An autopilot servo's two-part case needs its upper-right half, which carries the gear cage and chain output. The whole case is 108 × 125 × 130 mm, with up to 15 mm more at each end for bosses. From its front lower-left corner, x runs right, z up, y back. The halves part on a plane falling rightward at 48° through x 54, z 62.5.

- Cage, entering from the split: face at y 8.5, 30 mm spigot at x 69, z 87; on 20.5 mm radius, M4 countersunk screws at −18°, 102°, 222° and a 3 mm dowel at 285°.
- Guard plate, same axis: 67 mm, rear face y 2, 30 mm pilot; M3 at radius 28.5 (0°, 18°) and 20 (163°).
- Airframe: M4 at x, z 31, 98.5; 101.5, 108; 101.5, 66.
- Other half: 6 mm dowels 62 down the split from its middle, y 1.5 and 128.5; M5 screws along x, z 12 and 113, y −6 and 136.
- Right wall: M20×1, y 34.7, z 51.2.

Load: 500 N across the output, 29.6 ahead of the face. Yearly: 300.

The chain's load enters through the cage, so the front wall decides this casting. It is A356, sand cast with its hollow open to the split, and machined where parts seat.

A cast pad thickens the front wall. Milling it to y 8.5, with the guard seat at y 2, leaves 6.5 mm of metal between cage and guard plate. One 30 mm bore through it centres both on the output. The load tips the cage with 500 × 38.1 = 19 N m, about 620 N in the worst M4 screw, which is light duty.

The pad is milled from the split, the way the cage enters. One split dowel gets a round hole and the other a slot with 0.8 mm of freedom along the depth, so their spacing need not match exactly. The M5 threads run right through the bosses, and the airframe threads through the wall. The side walls are 4 mm.

CAD program (CadQuery, mm):

```python
"""Upper housing, lying on its split face.

The origin is the brief's x 54, y 0, z 62.5. X runs down the split, Y back, and Z away from the split.
"""

import math
import cadquery as cq

WIDTH, HEIGHT = 108, 125
DEPTH = 130
SPLIT = 48  # slope of the split plane
WALL, FRONT_WALL = 4, 6.5
DRAFT_OUT, DRAFT_IN = 1, 1.5  # the output face has no draft: it is milled flat and square to the shafts for the airframe bracket
CORNER_R = 5
EDGE_R = 3
BOSS_EDGE_R = 3.5
BOSS_ROOT_R = 3
SEAM = 0.5
SPLIT_END, ROOM_END = 80, 75  # half the length of the split face, outside and inside
BOSS_W, BOSS_H, BOSS_RISE = 27, 28, 12
BOSS_END = 46.6  # where the split leaves a boss, from the middle
CLAMP_EDGE, CLAMP_OUT = 12, 6  # clamp screw from the top or bottom, and from the face
SPOT = 0.3  # depth of the spot faces
SPLIT_DOWEL = (6, 14)
SPLIT_DOWELS = [(62, y) for y in (1.5, DEPTH - 1.5)]
DOWEL_PAD = 18  # the rear wall is as thick as the front one this far from each end of the split
DOWEL_HOLE, DOWEL_SLOT = 7, 0.8  # depth of the sliding holes, free length of the slot
DOWEL_PLAY = 0.03
MOUNT_HOLES_UPPER = [(31, 98.5), (101.5, 108), (101.5, 66)]  # M4, for the airframe bracket
MOUNT_CSK_D = 4.6
MOUNT_DEEP, MOUNT_DEEP_UPPER = 10, 14  # the first is for the gear cage's bore, screws and dowel; the three M4 threads run through the wall, which is thickest at the upper right one
PAD_Y, PAD_STOCK, PAD_HALF, PAD_DEEP = 8.5, 3.5, 22, 46  # seat of the gear cage
PAD_CUTTER_D = 12
LEAD_IN = 0.3
MODULE = 0.8
PINION_TEETH = 18
WHEEL_TEETH = 72
PASS_CENTRES = MODULE * (PINION_TEETH + WHEEL_TEETH) / 2


def polar(centre, radius, angle):
    return centre[0] + radius * math.cos(math.radians(angle)), centre[1] + radius * math.sin(math.radians(angle))


def heading(a, b):
    return math.degrees(math.atan2(b[1] - a[1], b[0] - a[0]))


OUTPUT, INPUT = (69, 87), (39, 38)
OPEN = 90 - SPLIT  # direction in which the upper half lifts off
LAY = polar(INPUT, PASS_CENTRES, heading(INPUT, OUTPUT) - math.degrees(math.acos(math.dist(INPUT, OUTPUT) / 2 / PASS_CENTRES)))
GUARD_D, GUARD_T, GUARD_SEAT_Y = 67, 5, 2  # thickness and seat
GUARD_SEAT_D = GUARD_D + 0.6
PILOT_D = 30
GUARD_TAP = 10.5
GUARD_SCREWS = [(28.5, 0, -55), (20, 163, 24)]  # radius, place, direction of the slot
SUNK_SCREW = (28.5, 18)
CAGE_CIRCLE, CAGE_ANGLES, CAGE_DOWEL_ANGLE = 20.5, (OPEN - 60, OPEN + 60, OPEN + 180), 285
CAGE_SCREWS = [polar(OUTPUT, CAGE_CIRCLE, a) for a in CAGE_ANGLES]
CAGE_DOWEL = polar(OUTPUT, CAGE_CIRCLE, CAGE_DOWEL_ANGLE)
M4_CSK_D = 9.1
DISC_Y = 15
DISC_T = 2
LINING_T = 1.5
SLIP_WEB = 2.5
PRESSURE_T = 2.8
SPRING_HIGH = 1.15
SPRINGS = 6
NUT_T = 5
SLIP_WEB_Y = DISC_Y + DISC_T + LINING_T
PRESSURE_Y = SLIP_WEB_Y + SLIP_WEB + LINING_T
SPRING_Y = PRESSURE_Y + PRESSURE_T
NUT_Y = SPRING_Y + SPRINGS * SPRING_HIGH
CAP_SEAL_D = 24
CAP_THREAD = 20
NUT_CAP = (NUT_Y + NUT_T / 2, LAY[1])  # in the right wall, facing the slip nut
SIN, COS = math.sin(math.radians(SPLIT)), math.cos(math.radians(SPLIT))
PITCH = {2: 0.4, 2.5: 0.45, 3: 0.5, 4: 0.7, 5: 0.8}


def slanted(a, b):
    return a * COS - b * SIN, a * SIN + b * COS


def in_upper(place):
    return slanted(place[0] - WIDTH / 2, place[1] - HEIGHT / 2)


def on_face(y):
    """A workplane across the depth in X and Z, looking out of the output face."""
    return cq.Workplane("XZ", origin=(0, y, 0))


def on_side(across, y):
    """A workplane across the width through (X, Z), looking out of the half's own side wall."""
    return cq.Workplane(cq.Plane(origin=(across[0], y, across[1]), xDir=(0, 1, 0), normal=(COS, 0, SIN)))


def on_right(place, inset=0):
    return on_side(in_upper((WIDTH - inset, place[1])), place[0])


def slope(angle):
    return math.tan(math.radians(angle))


BELOW = 8  # the drafted faces run on this far past the split
SHAFT_IN_HALF = in_upper(OUTPUT)  # the input lies at the same place in the lower half
CLAMP_DEPTHS = (-CLAMP_OUT, DEPTH + CLAMP_OUT)
CLAMP_SEATS = [(SPOT, HEIGHT - CLAMP_EDGE), (WIDTH - BOSS_W + SPOT, CLAMP_EDGE)]
CAP_SPOT_D = CAP_SEAL_D + 1
GUARD_TAPS = [polar(OUTPUT, r, a) for r, a, *_ in (*GUARD_SCREWS, SUNK_SCREW)]


def trough(wall, end, radius):
    """A half seen along the depth: two walls of the box, and a drafted flat at each end of the split."""
    a, b, t = WIDTH / 2 - wall, HEIGHT / 2 - wall, slope(2)
    left, right = (b - end * SIN) / (COS - t * SIN), (a - end * COS) / (SIN - t * COS)
    return (
        on_face(2 * DEPTH)
        .polyline([(end + t * BELOW, -BELOW), (end - t * right, right), slanted(a, b), (t * left - end, left), (-end - t * BELOW, -BELOW)])
        .close()
        .extrude(4 * DEPTH)
        .edges("|Y")
        .filter(lambda e: e.Center().z > 1 - BELOW)
        .fillet(radius)
    )


def wedge(front, rear, draft, far, faced=False):
    """A half seen along the split: its two end faces with their draft, which facing takes off the front one."""
    t = slope(draft)
    lean = 0 if faced else t
    return (
        cq.Workplane("YZ", origin=(-far, 0, 0))
        .polyline([(front - lean * BELOW, -BELOW), (rear + t * BELOW, -BELOW), (rear - t * HEIGHT, HEIGHT), (front + lean * HEIGHT, HEIGHT)])
        .close()
        .extrude(2 * far)
    )


def bosses():
    """The two corner bosses, drawn on past the walls."""
    a, b, t, far = WIDTH / 2 - BOSS_W, HEIGHT / 2 - BOSS_H, slope(2), SPLIT_END + 15
    left, right = (BOSS_END * COS - a) / (SIN - t * COS), (BOSS_END * SIN - b) / (COS - t * SIN)
    top_left, top_right = slanted(-a, HEIGHT / 2 + 10), slanted(WIDTH / 2 + 10, -b)
    return (
        on_face(2 * DEPTH)
        .polyline([(t * BELOW - BOSS_END, -BELOW), (-BOSS_END - t * left, left), top_left, (-far, top_left[1]), (-far, -BELOW)])
        .close()
        .polyline([(far, -BELOW), (far, top_right[1]), top_right, (BOSS_END + t * right, right), (BOSS_END - t * BELOW, -BELOW)])
        .close()
        .extrude(4 * DEPTH)
        .edges("|Y")
        .filter(lambda e: abs(e.Center().x) < BOSS_END + 1 and e.Center().z > 1 - BELOW)
        .fillet(CORNER_R)
    )


def rise(edge):
    return abs(edge.Center().y - DEPTH / 2) - DEPTH / 2


def inner(edge):
    """Whether an edge follows the inner outline of a boss."""
    c = edge.Center()
    return edge.BoundingBox().ylen < 2 and abs(c.x) < SPLIT_END - 5 and 1 - BELOW < c.z < BOSS_H


def outer_body():
    far = SPLIT_END + 15
    return (
        bosses()
        .intersect(wedge(-BOSS_RISE, DEPTH + BOSS_RISE, DRAFT_OUT, far))
        .union(wedge(0, DEPTH, DRAFT_OUT, far, faced=True))
        .edges()
        .filter(lambda e: inner(e) and rise(e) < 1)
        .fillet(BOSS_ROOT_R)
        .edges()
        .filter(lambda e: inner(e) and rise(e) > BOSS_RISE - 1)
        .fillet(BOSS_EDGE_R)
        .intersect(trough(0, SPLIT_END, CORNER_R))
        .faces()
        .filter(lambda f: f.BoundingBox().ylen > DEPTH / 2 and f.Center().z > 0.1 - BELOW)
        .edges()
        .filter(lambda e: e.BoundingBox().ylen < DEPTH / 2)
        .fillet(EDGE_R)
    )


def outer_half():
    """The broken edges of the two halves make the groove of the seam."""
    below = cq.Workplane("XY").box(4 * SPLIT_END, 4 * DEPTH, 2 * BELOW).translate((0, 0, -BELOW))
    return outer_body().cut(below).faces("<Z").edges().chamfer(SEAM)


def flared_pad(x, y, half, thick, height, draft):
    """A pad with 45 degree flanks: its narrow side lies at y, and it grows with its draft away from the split."""
    side = math.copysign(1, thick)

    def outline(grow):
        narrow = half + grow * (math.sqrt(2) - 1)
        wide = half + abs(thick) + grow * (math.sqrt(2) + 1)
        near, far = y - side * grow, y + thick + side * grow
        return [(x - narrow, near), (x + narrow, near), (x + wide, far), (x - wide, far)]

    return (
        cq.Workplane("XY", origin=(0, 0, -BELOW))
        .polyline(outline(0))
        .close()
        .workplane(offset=height)
        .polyline(outline(height * slope(draft)))
        .close()
        .loft(ruled=True)
    )


def room(front_wall):
    hollow = (
        trough(WALL, ROOM_END, EDGE_R + 0.5)
        .intersect(wedge(front_wall, DEPTH - WALL, DRAFT_IN, SPLIT_END))
        .edges()
        .filter(lambda e: e.BoundingBox().ylen < DEPTH / 2 and e.Center().z > 0.1 - BELOW)
        .fillet(EDGE_R)
    )
    for side in (1, -1):  # pads behind the rear bosses
        hollow = hollow.cut(flared_pad(side * ROOM_END, DEPTH - FRONT_WALL, DOWEL_PAD, 2 * WALL, HEIGHT / 3, DRAFT_IN))
    return hollow


def upper_room():
    """The hollow of the upper half leaves a pad for the gear cage."""
    pad = flared_pad(SHAFT_IN_HALF[0], PAD_Y + 9, PAD_HALF - 10.5, -16, HEIGHT, DRAFT_OUT)
    return room(FRONT_WALL).cut(pad.cut(room(FRONT_WALL + PAD_STOCK)))


half = outer_half().cut(upper_room())

# seat of the gear cage
half = half.cut(
    cq.Workplane("XY", origin=(SHAFT_IN_HALF[0], PAD_Y + PAD_CUTTER_D / 2, 0))
    .slot2D(2 * PAD_HALF + PAD_CUTTER_D, PAD_CUTTER_D)
    .extrude(PAD_DEEP)
)

# split dowels: a hole and a slot, with their lead-ins
dowel_d = SPLIT_DOWEL[0] + DOWEL_PLAY
half = half.copyWorkplane(
    cq.Workplane(cq.Plane(origin=(*SPLIT_DOWELS[0], 0), xDir=(1, 0, 0), normal=(0, 0, -1)))
).cskHole(dowel_d, dowel_d + 2 * LEAD_IN, 90, DOWEL_HOLE)
for d, deep, taper in ((dowel_d, DOWEL_HOLE, 0), (dowel_d + 2 * LEAD_IN, LEAD_IN, 45)):
    half = half.cut(
        cq.Workplane("XY", origin=(*SPLIT_DOWELS[1], 0)).slot2D(DOWEL_SLOT + d, d, 90).extrude(deep, taper=taper)
    )

# guard seat, with the gear cage's bore, screws and dowel
cage_screws = [in_upper(p) for p in CAGE_SCREWS]
guard_taps = [in_upper(p) for p in GUARD_TAPS]
half = (
    half.cut(on_face(GUARD_SEAT_Y).center(*SHAFT_IN_HALF).circle(GUARD_SEAT_D / 2).extrude(GUARD_T))
    .copyWorkplane(on_face(GUARD_SEAT_Y))
    .pushPoints([SHAFT_IN_HALF])
    .cskHole(PILOT_D, PILOT_D + 2 * LEAD_IN, 90, MOUNT_DEEP)
    .pushPoints(cage_screws)
    .cskHole(4.5, M4_CSK_D, 90, MOUNT_DEEP)
    .pushPoints([in_upper(CAGE_DOWEL)])
    .hole(3 + DOWEL_PLAY, MOUNT_DEEP)
    # a thread runs through the wall; its core hole goes two pitches further
    .pushPoints(guard_taps)
    .hole(3, GUARD_TAP)
    .pushPoints(guard_taps)
    .hole(3 - PITCH[3], GUARD_TAP + 2 * PITCH[3])
)

# airframe bracket; drilled from 1 mm outside the face, as one hole lies at the root of a boss
mount_holes = [in_upper(p) for p in MOUNT_HOLES_UPPER]
half = (
    half.copyWorkplane(on_face(-1))
    .pushPoints(mount_holes)
    .cskHole(4, MOUNT_CSK_D + 2, 90, 1 + MOUNT_DEEP_UPPER)
    .pushPoints(mount_holes)
    .hole(4 - PITCH[4], 1 + MOUNT_DEEP_UPPER + 2 * PITCH[4])
)

# cap over the slip nut
half = (
    half.cut(on_right(NUT_CAP, SPOT).circle(CAP_SPOT_D / 2).extrude(WALL))
    .copyWorkplane(on_right(NUT_CAP, SPOT))
    .pushPoints([(0, 0)])
    .hole(CAP_THREAD, WALL + 1)
)

for x, z in CLAMP_SEATS:
    half = (
        half.copyWorkplane(on_side(in_upper((x + BOSS_W + 1, z)), 0))
        .pushPoints([(y, 0) for y in CLAMP_DEPTHS])
        .hole(5, BOSS_W + 1)  # M5, right through the boss
    )

result = half
```
